- Top half of a desktop game controller, 30,000 a year. Datum: case centre; x rearward, y left, z up from the desk (mm).
- Case: 242 x 384 overall.
- Lower shell: joint at z 26, 238.8 x 384 there, front edge at x -117.8; a tongue 2 high inside the main room's rim, and one 3 high at x -116.8, behind the front wall; six screw posts end at z 37.5, x -62/70, y 0/±160.
- Deck: top z 56.5, 3 thick for 30 mm snap-in buttons at (3.3, -18), (43.3, -25.5); x 17.3, y -52.5/-89.3/-126.1; x 57.3, y -60/-96.8/-133.6.
- Lever: loose 12.4 mm sleeve, pivot (29.5, 89, 44.5), tilting 8° on both axes.
- Keys at x 100.3: 18 round, y 109; 12 round, y 65.5; 10 x 100 row, y 4.
- Touchpad: 29.5 x 53 at (97.3, -131). Lamps: (109.7, 24/-16).
- Sliders: slots 6.4 wide, 12/12/10 long from x 94.7, y -56.8/-70.3/-83.8.
- Control plate and board mount at z 46; from y -156 to 16 the plate steps up and lies against the deck's underside, z 53.5, round the buttons.
- Headset jack: rear wall, y 150, z 41.9.
- Stows a 4 mm cord, 2.7 m long; its relief's neck is 7 square, y 145.
- Wrists lean with 100 N.

Thirty thousand a year and this many openings point to injection-moulded ABS. The wall is 3 mm, which the button snaps need anyway. The ribs under the deck are 1.6 mm, about half the wall, to limit sink marks on the face that the player sees.

The bosses for plate and board are 6 mm across and all end at z 46, so both mount on one level. Two tapered pins lead the board into place.

The front slopes down as a wrist rest with shallow diagonal grooves. The hollow beneath it is the cord's tunnel, divided from the main room by a partition, 1.4 mm thick at the joint, that seats the cord's relief between two buttresses. Each side of the partition leans 0.5° for the mould's draw, and the corner between its tunnel side and the deck has a radius of 0.5 mm. So its root is 1.9 mm thick and makes a mass about 3.4 mm thick with the 3 mm deck, against 3.2 mm at the ribs. With a lean of 1.5° on the tunnel side and a 4 mm radius, the root would be 2.4 mm and the mass about 4.6 mm, and a sink line would be likely to show along it. Six short ribs behind the front wall pass the wrists' load to the lower shell.

The button holes are 30.1 mm. The lever hole is 22 mm: on a full diagonal the loose sleeve reaches about 9 mm from the centre, which leaves about 2 mm. The notch for the jack opens down to the joint, so it needs no side core.

The part in CadQuery (millimetres):

```python
"""Upper shell."""

from math import atan, cos, degrees, radians, tan
import cadquery as cq

WALL = 3
SEAM, SHOULDER, DECK = 26, 47, 56.5  # heights of the seam, the foot of the bevels and the deck
CEILING = DECK - WALL
HALF_DEPTH, SHOULDER_X, CREASE_X, REAR_X, MOUTH_X = 121, 120.5, -89, 116, -75.7
NOSE_Y, MOUTH_Y, REAR_Y = 182, 192, 182  # half lengths at the seam
DECK_CREASE, DECK_REAR, REST_NOSE = (CREASE_X, 187.5, DECK), (REAR_X, 172.5, DECK), (-SHOULDER_X, 175.5, SHOULDER)
CORNER_R = 5
BASE_TOP = [(-117.8, 180), (MOUTH_X, MOUTH_Y), (HALF_DEPTH, REAR_Y)]  # half outline of the lower shell
BASE_WALL = 3.8  # measured level through the sloping walls
PARTITION, RIB = 1.4, 1.6
REBATE = (1.4, 2.2)
RIPPLE_PITCH, RIPPLE_DEPTH = 7, 0.25  # diagonal grip texture of the wrist rest
FRONT_ROW, PLATE_ROW, REAR_ROW, POST_Y = -62, -20, 70, 160  # lines of the ribs and bosses
POSTS = [(x, y) for x in (FRONT_ROW, REAR_ROW) for y in (-POST_Y, 0, POST_Y)]  # case screws
POST_Z = 37.5
MOUNT_Z, BOSS_D, PILOT_D = 46, 6, 2.3  # bosses for plate and board
CORD_Y, CORD_NECK = 145, 7
LIP_H, LIP_RIBS, LIP_PITCH = 3, 6, 50  # the tongue behind the front lip, and the ribs that stand on it
LEVER_AT, LEVER_HOLE = (29.5, 89), 22
ROWS, COLUMN_PITCH, FIRST_COLUMN = [(17.3, -52.5), (57.3, -60)], 36.8, (-14, 34.5)
BUTTONS = [at for x, y in ROWS for at in [(x + FIRST_COLUMN[0], y + FIRST_COLUMN[1])] + [(x, y - i * COLUMN_PITCH) for i in range(3)]]
BUTTON_HOLE = 30.1
KEY_X, KEY_PITCH, KEY_W, KEY_PLAY = 100.3, 20, 10, 0.2
KEYS = [(KEY_X, 44 - i * KEY_PITCH) for i in range(5)]
OPTIONS_AT = (KEY_X, 109)
OPTIONS_D = 18
OPTIONS_DISH = 22
HOME_AT = (KEY_X, 65.5)
HOME_D = 12
HOME_DISH = 19
LAMPS, LAMP_D = [(109.7, KEYS[i][1]) for i in (1, 3)], 1.2
SLOT_X = 94.7
SLIDER = (7, 6)
SLIDER_STEP = 2
SLIDERS = [(-56.8 - 13.5 * i, ways, setting) for i, (ways, setting) in enumerate([(3, 2), (3, 2), (2, 0)])]  # mode, platform, lock
TOUCH_AT = (97.3, -131)
TOUCH_SIZE = (29.5, 53)
TOUCH_RECESS = (35, 62)
EAR_L = 12
PLATE_BOX = (-18, -169, 77, 145)
PLATE_NOTCH = (64, -151)
LEVER_RIBS = (25, CORD_Y - CORD_NECK)
CROSS_RIBS = [(y, REAR_ROW) for y in (-POST_Y, *LEVER_RIBS, POST_Y)] + [(-72, PLATE_ROW)]  # y, and the x at which each ends
PLATE_SCREWS = [(x, y) for x in (PLATE_BOX[0] + 7, REAR_ROW) for y in LEVER_RIBS] + [(x, PLATE_BOX[1] + 7) for x in (PLATE_BOX[0] + 7, PLATE_NOTCH[0] - 7)]
BOARD_T = 1.6
BOARD_Z = MOUNT_Z - BOARD_T
BOARD_SCREWS = [(110.3, y) for y in (138, 80, 44, 4, -36, -95)] + [(84, y) for y in (162, 116, -58, -95)] + [(97, -165)]
BOARD_PINS, PIN_D = [(87, 0), (84, -165)], 2.4  # the first locates the board; the second and all screws sit in slots along it
JACK_AT = (118.7, 150)
JACK_AXIS = BOARD_Z - 2.5
PORT_D, PORT_W = 5.6, 11  # the hole round the nose is half in each shell


def turned(at, *profile):
    """A solid of revolution about the upright through a point, from (radius, height) corners."""
    return cq.Workplane("XZ", origin=at).polyline(profile).close().revolve(360, (0, 0, 0), (0, 1, 0))


def facet(*corners):
    """The plane through three corners of the case, looking outward."""
    a, b, c = map(cq.Vector, corners)
    normal = (b - a).cross(c - a)
    return cq.Plane(a, None, normal if normal.dot(a - cq.Vector(0, 0, SEAM)) > 0 else normal * -1)


FRONT, REST, REAR_BEVEL, REAR = [facet((x, 0, z), (x, 1, z), (to_x, 0, to_z)) for x, z, to_x, to_z in (
    (-HALF_DEPTH, SEAM, -SHOULDER_X, SHOULDER), (-SHOULDER_X, SHOULDER, CREASE_X, DECK),
    (REAR_X, DECK, SHOULDER_X, SHOULDER), (SHOULDER_X, SHOULDER, HALF_DEPTH, SEAM))]
END, END_BEVEL, CUT_CORNER, REST_BEVEL = [[facet(*[(x, side * y, z) for x, y, z in corners]) for side in (-1, 1)] for corners in (
    [(MOUTH_X, MOUTH_Y, SEAM), (HALF_DEPTH, REAR_Y, SEAM), (HALF_DEPTH, REAR_Y - 0.5, SHOULDER)],
    [DECK_CREASE, DECK_REAR, (REAR_X, REAR_Y, SHOULDER - 1)],
    [(-HALF_DEPTH, NOSE_Y, SEAM), (-SHOULDER_X, 178, SHOULDER), (CREASE_X, 190, CEILING)],
    [DECK_CREASE, REST_NOSE, (CREASE_X, 189.5, DECK - 2)])]


def partition_face(x, lean):
    return cq.Plane((x, 0, SEAM), None, (1, 0, tan(radians(lean))))


def outside(plane, inset=0):
    """A block that fills the space in front of a plane."""
    return cq.Workplane(plane).workplane(offset=-inset).rect(1200, 1200).extrude(500)


def faceted(planes, inset, corner=0):
    """What lies inside the planes between seam and deck, smaller by inset, with its rear corners rounded."""
    form = cq.Workplane("XY", origin=(0, 0, SEAM)).box(300, 500, DECK - SEAM - inset, centered=(True, True, False))
    for plane in planes:
        form = form.cut(outside(plane, inset))
    if corner:
        form = form.edges().filter(lambda e: e.Center().x > 0 and e.BoundingBox().zlen > 1).fillet(corner - inset)
    return form


def hood(inset=0):
    """The upper shell's form: its walls, cut by its bevels."""
    form = faceted([REST, REAR_BEVEL, *END_BEVEL, *REST_BEVEL], inset, CORNER_R - 1)
    form = form.edges().filter(lambda e: e.Center().z > SEAM + 1).fillet(0.8)
    return form.intersect(faceted([FRONT, REAR, *END, *CUT_CORNER], inset, CORNER_R))


def upper_tunnel():
    """The cord's tunnel under the wrist rest."""
    # it runs the whole length of the case and is open at both ends
    tunnel = faceted([FRONT, REST], WALL).cut(outside(partition_face(MOUTH_X, 0.5)))
    tunnel = tunnel.edges("|Y").edges(">Z").edges(">X").fillet(0.5)  # small, to limit sink marks on the deck
    return tunnel.edges("|Y").edges(">>Z[1]").fillet(1.5)


def base_outline(inset, high):
    """The lower shell's outline at the seam, smaller by inset, carried up."""
    return (
        cq.Workplane("XY", origin=(0, 0, SEAM))
        .polyline([(x, -y) for x, y in BASE_TOP] + BASE_TOP[::-1])
        .close()
        .offset2D(-inset, "intersection")
        .extrude(high)
        .edges("|Z")
        .edges(">X")
        .fillet(CORNER_R - inset)
    )


def seam_band(inset, high):
    """A band inside the rim of the main room: the rebate that takes the lower shell's tongue."""
    band = base_outline(inset, high).cut(base_outline(BASE_WALL - 0.5, high))
    return band.intersect(outside(partition_face(MOUTH_X + inset + 1, 0)))


def slot_size(ways):
    return SLIDER[0] + SLIDER_STEP * (ways - 1) + 1, SLIDER[1] + 2 * KEY_PLAY


def slider_middle(y, ways):
    return SLOT_X + slot_size(ways)[0] / 2, y


def tapered(at, size, z, to_z, taper=0.5):
    """A block that narrows from its full size at z towards to_z."""
    loss = 2 * abs(to_z - z) * tan(radians(taper))
    return (
        cq.Workplane("XY", origin=(*at, z))
        .rect(*size)
        .workplane(offset=to_z - z)
        .rect(size[0] - loss, size[1] - loss)
        .loft(ruled=True)
    )


def cones(places, z, radius, top_radius, high):
    """Upright cones that stand at height z."""
    cone = cq.Solid.makeCone(radius, top_radius, high)
    return cq.Workplane("XY", origin=(0, 0, z)).pushPoints(places).eachpoint(lambda loc: cone.moved(loc))


def rounded_cut(at, size, radius, deep):
    """A rounded rectangle sunk from the deck."""
    return cq.Workplane("XY", origin=(*at, DECK)).rect(*size).extrude(-deep).edges("|Z").fillet(radius)


def port_block(x0, x1, wide, top):
    """A block on the seam behind the jack, with the lean of the rear wall."""
    lean = degrees(atan((HALF_DEPTH - SHOULDER_X) / (SHOULDER - SEAM)))
    return tapered(((x0 + x1) / 2, JACK_AT[1]), (x1 - x0, wide), SEAM, top, lean)


def port_hole():
    return cq.Workplane("YZ", origin=(*JACK_AT, JACK_AXIS)).circle(PORT_D / 2).extrude(3, both=True)


def jack_port():
    """The notch in which the jack and the board's tab come up from the seam."""
    x = JACK_AT[0]
    return (
        port_block(x - 4, x + 5, PORT_W, JACK_AXIS)
        .union(port_block(x - 4, x + 0.8, PORT_W, MOUNT_Z + 0.4))
        .union(port_hole())
    )


def ripples():
    """Shallow vees across the wrist rest, at 45 degrees."""
    pitch = RIPPLE_PITCH * cos(radians(45))
    vees = [((i - 27.5) * pitch + x, z) for i in range(56) for x, z in ((-2.3, 0.05), (0, -RIPPLE_DEPTH), (2.3, 0.05))]
    grip = (
        cq.Workplane("XZ")
        .polyline([(vees[0][0], 2), *vees, (vees[-1][0], 2)])
        .close()
        .extrude(160, both=True)
        .rotate((0, 0, 0), (0, 0, 1), -45)
        .intersect(cq.Workplane("XY").box(2 * REST_NOSE[1] - 3, 30, 2))
    )
    middle = ((CREASE_X - SHOULDER_X) / 2, 0, (SHOULDER + DECK) / 2)
    return cq.Workplane(obj=grip.val().moved(cq.Location(cq.Plane(middle, (0, -1, 0), REST.zDir))))


shell = (
    hood()
    .cut(hood(WALL).intersect(outside(partition_face(MOUTH_X + PARTITION, -0.5))))
    .cut(upper_tunnel())
    .cut(seam_band(*REBATE))
    .cut(ripples())
)

# ribs and bosses under the deck
for x, start in ((FRONT_ROW, -POST_Y), (PLATE_ROW, -POST_Y), (REAR_ROW, LEVER_RIBS[0])):
    shell = shell.union(tapered((x, (start + POST_Y) / 2), (RIB, POST_Y - start), CEILING, MOUNT_Z))
for y, end in CROSS_RIBS:
    shell = shell.union(tapered(((MOUTH_X + 0.5 + end) / 2, y), (end - MOUTH_X - 0.5, RIB), CEILING, MOUNT_Z))
for y in (CORD_Y - CORD_NECK, CORD_Y + CORD_NECK):  # buttresses beside the strain relief
    shell = shell.union(tapered((MOUTH_X + 0.5 + 4, y), (8, RIB), CEILING, SEAM))
for i in range(LIP_RIBS):  # ribs that carry the wrist rest on the lower shell
    y = (i - (LIP_RIBS - 1) / 2) * LIP_PITCH
    shell = shell.union(tapered((BASE_TOP[0][0] + 1, y), (4, RIB), SHOULDER - 1, SEAM + LIP_H))
for places, z, across, pilot in ((POSTS, POST_Z, 7, 2.8), (PLATE_SCREWS + BOARD_SCREWS, MOUNT_Z, BOSS_D, PILOT_D)):
    shell = shell.union(cones(places, z, across / 2 - 0.1, across / 2 + 0.1, CEILING - z))
    shell = shell.cut(cones(places, z, pilot / 2, pilot / 2 - 0.01 * (CEILING - z + 1), CEILING - z + 1))
# the pins enter the board before its levers meet the slider caps
shell = shell.union(cones(BOARD_PINS, BOARD_Z, PIN_D / 2 - 0.02, PIN_D / 2 + 0.08, CEILING - BOARD_Z))
shell = shell.union(cones(BOARD_PINS, BOARD_Z - 5, 0.7, PIN_D / 2 - 0.02, 5))
shell = shell.union(
    cq.Workplane("XY", origin=(KEY_X, KEYS[2][1], CEILING))
    .rarray(KEY_W + 2, KEY_PITCH, 2, len(KEYS) + 1)
    .rect(RIB, KEY_PITCH - EAR_L - 2 * KEY_PLAY)
    .extrude(-3)  # guides for the keys' ears
)

# openings in the deck
for places, across in ((BUTTONS, BUTTON_HOLE), ([LEVER_AT], LEVER_HOLE), ([OPTIONS_AT], OPTIONS_D), ([HOME_AT], HOME_D)):
    shell = shell.cut(cq.Workplane("XY", origin=(0, 0, DECK)).pushPoints(places).circle(across / 2).extrude(-WALL))
shell = shell.cut(rounded_cut(KEYS[2], (KEY_W, len(KEYS) * KEY_PITCH), 3, WALL))
for y, ways, _ in SLIDERS:
    shell = shell.cut(rounded_cut(slider_middle(y, ways), slot_size(ways), 0.4, WALL))
shell = shell.cut(rounded_cut(TOUCH_AT, TOUCH_SIZE, 1.5, WALL))
shell = shell.cut(cones(LAMPS, CEILING, LAMP_D / 2 + 0.4, LAMP_D / 2, WALL))
for at, across, dish in ((OPTIONS_AT, OPTIONS_D, OPTIONS_DISH), (HOME_AT, HOME_D, HOME_DISH)):
    shell = shell.cut(turned((*at, DECK), (0, 0), (dish / 2, 0), (dish / 2, -0.6), (across / 2, -1.2), (0, -1.2)))
shell = shell.cut(rounded_cut(TOUCH_AT, TOUCH_RECESS, 1, 0.8))
shell = shell.cut(jack_port())
shell = shell.cut(  # seat of the strain relief
    cq.Workplane("XY", origin=(MOUTH_X, CORD_Y, SEAM))
    .box(6, CORD_NECK + 0.2, CORD_NECK + 0.1, centered=(True, True, False))
)

result = shell
```
